- Job: lets a lamp shine through the left nose corner of a small drone, and closes the opening there.
- Datum: on the corner's outer face; x along it from the nose edge, y height above the floor, z outward. Sizes in mm.
- Opening in the upper shell: x 2.8 to 19; top edge from y 40.6 down to 38.8; shell wall 1.1 thick.
- Lower edge: the body's seam, which falls from y 35 to 29.5 across the opening.
- Behind it: two backing pins at x 4.5 and 20, with their front at z -2.5.
- Lamp diffuser: 6.9 across, 5.5 long, centred at x 14.4, y 35; it has to be held square to the face.
- Loads: handling and light knocks from outside.
- Quantity: 100,000 a year.

The light has to pass and knocks have to be survived, so this is clear polycarbonate, injection moulded in a polished tool. The pane fills the opening with 0.05 mm of play a side and lies flush with the skin. Behind the wall it steps out into a flange, 1 mm wider on one side and 1.3 mm on the other. A push from inside can't drive it out, and the glue gets a face that doesn't show. The flange's back is at z -2.3, just ahead of the backing pins, so a knock can't push it in either.

A ring with a 7 mm bore, 2.5 mm deep, stands on the back and locates the diffuser. Pane, flange and ring are all trimmed along the seam line, so the lower shell closes against one continuous edge.

The model, in CadQuery:

```python
"""Left window."""

import cadquery as cq

DRAFT = 1.0
WALL = 1.1
PLAN = [(9.5, -101, 40), (18.6, -100, 1.5), (32.2, -82.5, 2), (35.7, -32, 1.5), (25.5, -18.5, 3), (24.7, 28, 30), (22, 61.5, 2), (17.5, 65, 1.5)]  # left half, at the seam
SEAM_Z, NOSE_SEAM = 29.5, [(-99, 35.5), (-85.5, 29.5)]
WINDOW = [(2.8, 25), (19, 25), (19, 38.8, 1.5), (2.8, 40.6, 1)]  # nose window: along the corner face, and height
LAMP_AT = (14.4, 35)
LAMP_D = 7


def rod(x, y, d, z0, z1):
    return cq.Workplane("XY", origin=(x, y, z0)).circle(d / 2).extrude(z1 - z0)


def window_place():
    """The left nose corner's face: x along it, y up and z outward."""
    a, b = cq.Vector(*PLAN[1][:2], SEAM_Z), cq.Vector(*PLAN[2][:2], SEAM_Z)
    along = (b - a).normalized()
    face = cq.Plane(origin=a, xDir=along, normal=along.cross(cq.Vector(0, 0, 1)))
    return cq.Location(face) * cq.Location((0, 0, 0), (1, 0, 0), -DRAFT) * cq.Location((0, -SEAM_Z, 0))


def above_seam():
    return (
        cq.Workplane("YZ")
        .polyline([(-150, NOSE_SEAM[0][1]), *NOSE_SEAM, (150, SEAM_Z), (150, 90), (-150, 90)])
        .close()
        .extrude(120, both=True)
    )


def make_left_window():
    back = -2 * WALL - 0.1
    pane = (
        cq.Workplane("XY", origin=(0, 0, -WALL - 0.1))
        .polyline([p[:2] for p in WINDOW])
        .close()
        .offset2D(-0.05)
        .extrude(WALL + 0.1)
        .edges("|Z").edges(">(1, 1, 0)").fillet(WINDOW[2][2] - 0.05)
        .edges("|Z").edges(">(-1, 1, 0)").fillet(WINDOW[3][2] - 0.05)
    )
    # flange behind the wall
    flange = (
        cq.Workplane("XY", origin=(0, 0, back))
        .polyline([(p[0] + dx, p[1] + 0.4) for p, dx in zip(WINDOW, (-1, 1.3, 1.3, -1))])
        .close()
        .extrude(-WALL - 0.05 - back)
    )
    seam = cq.Workplane(obj=above_seam().val().moved(window_place().inverse))
    return (
        pane.union(flange)
        .union(rod(*LAMP_AT, LAMP_D + 2, back - 2.5, back + 0.1))  # holds the diffuser
        .intersect(seam)
        .cut(rod(*LAMP_AT, LAMP_D, back - 3, back))
    )


result = make_left_window()
```
